We need the ring that hangs a turning stage on its main bearing, 40 a year. Heights count from its underside.

The bearing's outer ring, 65 mm across and 10 wide, must lie from 1.5 to 11.5 mm. A turning shaft's spigot enters 1.5 mm from below and presses on that ring. Its collar pulls up with eight M3 screws at radius 36.5, the first at 22.5°, then every 45°, each tightened to 0.8 N m.

A standing disc lies above, its underside at 14.5 mm; a 57 mm boss reaches down from it to 12 mm. On the rim sits a switch cam with an inner radius of 54 mm, held by two M2.5 screws at -97° and -82°, 7.5 mm up.

The stage may be pulled down with 2,500 N and turns at 60 rev/min.

The bearing ring has to be trapped between this piece and the shaft, so the bore is open below and closed by a lip above. The bore is 65 H7. The lip is 2.5 mm thick and 58 mm inside, which clears the standing boss by 0.5 mm all round.

The screws load the lip more than the stage does. At 0.8 N m each pulls about 0.8 / (0.2 × 0.003) = 1.3 kN, 10.7 kN in all. Over the lip's root, π × 65 × 2.5 = 510 mm², that is 21 MPa in shear. Bending is harder on it: the bearing ring presses about 2 mm inside the root, which gives 10,700 × 2 / (π × 65 × 2.5² / 6) = 100 MPa. With all of the stage's 2,500 N on top it would be 124 MPa. 6061-T6 yields at about 240 MPa, so the lip holds.

The outside is 108 mm, to meet the cam's inner radius, and the height is 14 mm, which leaves a 0.5 mm running gap under the disc. The M3 threads are 7 mm deep and keep 2.5 mm of wall to the bore. The ring is turned in two chuckings, then drilled and tapped.

The part in CadQuery (millimetres):

```python
"""Flange."""

import math
import cadquery as cq

EDGE = 0.3  # broken edges
LEAD = 0.5  # lead-in of seats and spigots
PITCH = {2.5: 0.45, 3: 0.5}
POINT = math.tan(math.radians(31)) / 2  # a 118 degree drill point, per diameter


def bore(
    d,
    depth,  # of the drill's full diameter
    thread,  # tapped so deep
    sink=0,  # diameter of a 90 degree countersink
):
    """A hole as a drawing calls it out."""
    drill = round(d - PITCH[d], 2)
    wall = [(sink, 0), (d, (d - sink) / 2)] if sink else [(d, 0)]
    wall += [(d, -thread), (drill, -thread), (drill, -depth), (0, -depth - POINT * drill)]
    return (
        cq.Workplane("XZ")
        .polyline([(0, 0)] + [(w / 2, z) for w, z in wall])
        .close()
        .revolve(360, (0, 0, 0), (0, 1, 0))
        .val()
    )


def polar(r, angle):
    return r * math.cos(math.radians(angle)), r * math.sin(math.radians(angle))


def circle(r, *angles):
    return [polar(r, a) for a in angles]


FLANGE_D, FLANGE_H = 108, 14
BEARING_OD = 65
LIP_D, LIP_T = 58, 2.5  # the flange hangs on the outer ring by this lip
BOLT_R = 36.5
COLLAR_SCREWS = circle(BOLT_R, *[22.5 + 45 * k for k in range(8)])
FLANGE_THREAD = bore(3, 8.5, thread=7, sink=3.4)
CAM_Z = 4
CAM_SLOT_Z = 3.5
CAM_SCREWS = (-97, -82)
CAM_THREAD = bore(2.5, 7, thread=5.5)


def holes(body, tool, places):
    """Cuts a bore at each place, against the place's normal."""
    for place in places:
        body = body.cut(cq.Workplane(obj=tool.moved(cq.Location(place))))
    return body


def downward(points, z):
    """Places on a face that looks down."""
    return [cq.Plane((x, y, z), (1, 0, 0), (0, 0, -1)) for x, y in points]


def outward(angle, r, z):
    """A place on a face that looks away from the axis; its x is level and its y points up."""
    return cq.Plane((*polar(r, angle), z), (*polar(1, angle + 90), 0), (*polar(1, angle), 0))


flange = (
    cq.Workplane("XY")
    .circle(FLANGE_D / 2)
    .extrude(FLANGE_H)
    .faces("<Z")
    .workplane()
    .cboreHole(LIP_D, BEARING_OD, FLANGE_H - LIP_T)
    .faces(">Z")
    .edges()
    .chamfer(EDGE)
    .faces("<Z")
    .edges(cq.selectors.RadiusNthSelector(-1))
    .chamfer(EDGE)
    .faces("<Z")
    .edges(cq.selectors.RadiusNthSelector(0))
    .chamfer(LEAD)
)
flange = holes(flange, FLANGE_THREAD, downward(COLLAR_SCREWS, 0))
flange = holes(flange, CAM_THREAD, [outward(a, FLANGE_D / 2, CAM_Z + CAM_SLOT_Z) for a in CAM_SCREWS])

result = flange
```
